Four screws hold a carbon propeller on a drone motor, and this part protects the laminate from their heads.

- The propeller's hub is flat on top, 32 mm across and 10 mm thick, with an 8 mm bore.
- It has four 3.2 mm holes on a 20 mm circle, at 45° to the blades.
- The screws are M3 x 20 with 5.5 mm heads. Below the hub they find 8 mm of thread.
- Each pulls with about 1,000 N.
- It spins at 5,500 rpm, so it must not upset the balance.
- Users take it off and put it back often, outdoors.
- 900 a year.

Bare screw heads would press on the laminate with 1,000 N over about 16 mm² each, some 64 MPa. One plate under all four spreads the same pull over about 530 mm², or 8 MPa on average.

A flat disc is enough, so it is laser-cut from 2 mm 6061, tumbled to take off the sharp edges and anodised. The thickness suits the screws: 2 mm of plate and 10 mm of hub leave exactly the 8 mm that the thread below offers.

The disc is 28 mm across. Each screw head then lies wholly on it, 1.25 mm inside the edge, and the disc stays within the 32 mm hub. The screw holes are 3.4 mm. With an 8 mm hole in the middle the disc is the same all round and fits either way up. Only the screws centre it, and their holes let it sit 0.2 mm off, where its 2.9 g add 0.6 g mm of imbalance. The propeller and the motor's magnet ring alone weigh 150 g, for which balance grade G6.3 allows 1.6 g mm at 5,500 rpm, so the disc takes about a third of the allowance at worst.

The part in CadQuery (millimetres):

```python
"""Propeller cap."""

import cadquery as cq

CLEAR = {3: 3.4, 4: 4.5, 6: 6.5}
SHEET = 2
SHAFT_D = 8
PROP_PCD = 20
PROP_CAP_D = 28

result = (
    cq.Workplane("XY")
    .circle(PROP_CAP_D / 2)
    .circle(SHAFT_D / 2)
    .polarArray(PROP_PCD / 2, 45, 360, 4)
    .circle(CLEAR[3] / 2)
    .extrude(SHEET)
)
```
